One part carries the driver's seat of a small car and covers the traction battery beneath it.

Datum: the midpoint between two frame rails, on their top faces; x to the left, y to the rear.

- The rails run fore and aft at x = ±200 and are 40 mm wide. M8 studs stand on them at y = ±205.
- The battery is 350 mm across the car, 320 mm along it and 175 mm high, centred. Terminals reach x = -197, and its cables rise at x = -262.
- The seat's four M8 threads lie at x = -70 and 230, y = ±130, 200 mm up.
- A stiffening end panel closes the left end at x = 270. It takes two M6 screws at the front and two at the rear, at x = 252, 40 and 160 mm up.
- Load: 1,000 N on the seat, three times that over bumps.
- One a year.

A hat-shaped sheet does both jobs: its top carries the seat, its legs straddle the battery, and its brims stand on the rails. It is laser-cut from 3 mm 5052 and takes four bends on the press brake, so nothing is welded.

Outside it measures 360 mm along the car and 200 mm high. That leaves 17 mm before and behind the battery and 22 mm above it. The brims stand out 39 mm from the legs and take the studs through 9.5 mm holes.

Across the car it runs from -230 to 270. The right end covers the terminals and stays open for the cables; the left end meets the end panel, which keeps the legs from folding over under braking.

The seat's bolts lie 47 mm inside the legs. With 500 N on each row, 23.5 Nm bends 750 mm³: 31 MPa, and about 94 MPa over bumps, half the yield.

The model, in build123d:

```python
"""Seat base. Also the battery's cover."""

from build123d import *

SIDES = (1, -1)
CLEAR = {3: 3.4, 4: 4.5, 5: 5.5, 6: 6.6, 8: 9, 10: 11, 12: 13}  # clearance holes, ISO 273
RAIL_X = 200
STUD_HOLE = 9.5
COLUMN_X = 80
SEAT_BASE_L = 360
SEAT_BASE_H = 200
SEAT_BASE_T = 3
SEAT_FOOT = 42
SEAT_STUDS = 410
SEAT_SCREWS = (300, 260)


def outline(points):
    """A face through corners (u, v) or (u, v, radius)."""
    with BuildSketch() as sketch:
        with BuildLine():
            Polyline(*[p[:2] for p in points], close=True)
        make_face()
        for u, v, radius in (p for p in points if len(p) > 2 and p[2]):
            fillet(sketch.vertices().sort_by_distance((u, v, 0))[0], radius)
    face = sketch.sketch.face()
    return face if face.normal_at().Z > 0 else -face


def rod(d, z0, z1, at=((0, 0),), on=Plane.XY, mode=Mode.ADD):
    """Cylinders from z0 to z1 at these places of a plane."""
    with Locations(*[on.location * Pos(u, v, (z0 + z1) / 2) for u, v in at]):
        Cylinder(d / 2, abs(z1 - z0), mode=mode)


def bore(d, z0, z1, at=((0, 0),), on=Plane.XY):
    rod(d, z0, z1, at, on, Mode.SUBTRACT)


def pad(face, z0, z1, on=Plane.XY, mode=Mode.ADD):
    """A face, or its corners, extruded from z0 to z1 of a plane."""
    face = outline(face) if isinstance(face, list) else face
    extrude(on.offset(z0) * face, z1 - z0, dir=on.z_dir, mode=mode)


def both(half):
    """A symmetric outline from its right half."""
    return half + [(-p[0], *p[1:]) for p in reversed(half) if p[0]]


def four(u, v):
    return [(a * u / 2, b * v / 2) for a in SIDES for b in SIDES]


def fold(spine, t, x0, x1):
    """Sheet from x0 to x1, bent with an inside radius of t. spine: the corners (y, z) of one face; the metal lies to its left."""
    corners = [Vector(p) for p in spine]
    ways = [(b - a).normalized() for a, b in zip(corners, corners[1:])]
    near, far = [], []
    for corner, a, b in zip(corners, ways[:1] + ways, ways + ways[-1:]):
        turn, other = round(a.cross(b).Z, 6), corner + Vector(0, 0, t).cross(a + b) / (1 + a.dot(b))
        near.append((corner.X, corner.Y, turn and (2 * t if turn > 0 else t)))
        far.append((other.X, other.Y, turn and (t if turn > 0 else 2 * t)))
    pad(near + far[::-1], x0, x1, Plane.YZ)


def top_hat(width, height, brim):
    """The inner face of a hat section."""
    return both([(-width / 2 - brim, 0), (-width / 2, 0), (-width / 2, height)])


SEAT_BASE_SPINE = top_hat(SEAT_BASE_L - 2 * SEAT_BASE_T, SEAT_BASE_H - SEAT_BASE_T, SEAT_FOOT)
SEAT_END_X, SEAT_END_BOLTS = COLUMN_X + SEAT_SCREWS[0] / 2 + 40, [(40, 18), (SEAT_BASE_H - 40, 18)]

with BuildPart() as base:
    fold(SEAT_BASE_SPINE, SEAT_BASE_T, -RAIL_X - 30, SEAT_END_X)
    bore(CLEAR[6], -SEAT_BASE_L, SEAT_BASE_L, [(SEAT_END_X - w, z) for z, w in SEAT_END_BOLTS], Plane.XZ)
    bore(STUD_HOLE, 0, SEAT_BASE_T, four(2 * RAIL_X, SEAT_STUDS))
    bore(CLEAR[8], SEAT_BASE_H - SEAT_BASE_T, SEAT_BASE_H, [(COLUMN_X + u, v) for u, v in four(*SEAT_SCREWS)])

result = base.part
```
